- Job: tie two legs of a welded machine frame together near the floor, at the front and at the rear.
- Datum: inner face of one leg at 0. The other leg's inner face is at 657 mm.
- The legs end 74 mm above the floor. Their outward faces are flush with the back of the cover sheet.
- An electrics tray rests on top, 114 mm above the floor. Its M4 screws stand at 48.5 and 608.5 mm, 26.5 mm behind the outward face.
- A cover sheet lies on the outward face, with M4 screws at 28.5, 328.5 and 628.5 mm, 94 mm above the floor.
- Load: half of an 11 kg tray, about 55 N.
- Indoors. The frame is painted as one.
- 600 a year.

The legs fix the length at 657 mm, and the tray and leg ends fix the height at 40 mm. I take 40 x 40 x 4 mm S235 box section, sawn square and welded between the legs.

Load does not settle the wall. Spread evenly, 55 N gives 55 × 657 / 8 = 4,500 N mm, and over a section modulus of 5,500 mm³ that is 0.8 N/mm². The threads settle it: 4 mm holds nearly six turns of M4, so the tray and cover need no nuts inside a closed tube.

The rail has three tapped holes in the outward face and two in the top, at the brief's places. Without them it is a plain sawn tube, to which neither tray nor cover can be screwed. All five are drilled 3.3 mm and tapped M4 through the wall; the program draws them at the thread's full 4 mm. Both patterns are symmetrical about mid-length, so the same rail serves front and rear. The holes are tapped after welding, and masked when the frame is powder coated.

The part in CadQuery (millimetres):

```python
"""Bottom rail, with its five M4 holes for the cover and the tray.

It is drawn on end: z runs from one leg's inner face to the other's, +x is the outward face and -y the top.
"""

import cadquery as cq

DEPTH = 740
SHEET = 1.5  # panels and covers; every bend has an inner radius of one thickness
TUBE = 40
WALL = 4
CROSS_RAIL_L = DEPTH - 2 * (SHEET + TUBE)
COVER_SCREW_Z = (28.5, 328.5, 628.5)  # in the outward face, at mid-height
TRAY_SCREW_X, TRAY_SCREW_Z = TUBE / 2 - 26.5, (48.5, 608.5)  # in the top
M4 = 4  # a thread through the tube's wall, drawn at its full diameter


def square_tube(w, h, wall, length, radius):
    tube = cq.Workplane("XY").rect(w, h).extrude(length).edges("|Z").fillet(radius)
    hollow = cq.Workplane("XY").rect(w - 2 * wall, h - 2 * wall).extrude(length)
    if radius > wall:
        hollow = hollow.edges("|Z").fillet(radius - wall)
    return tube.cut(hollow)


width = TUBE
length = CROSS_RAIL_L
wall = WALL

result = (
    square_tube(width, TUBE, wall, length, 2 * WALL)
    .copyWorkplane(cq.Workplane("YZ", origin=(TUBE / 2, 0, 0)))
    .pushPoints([(0, z) for z in COVER_SCREW_Z])
    .hole(M4, WALL)
    .copyWorkplane(cq.Workplane("XZ", origin=(0, -TUBE / 2, 0)))
    .pushPoints([(TRAY_SCREW_X, z) for z in TRAY_SCREW_Z])
    .hole(M4, WALL)
)
```
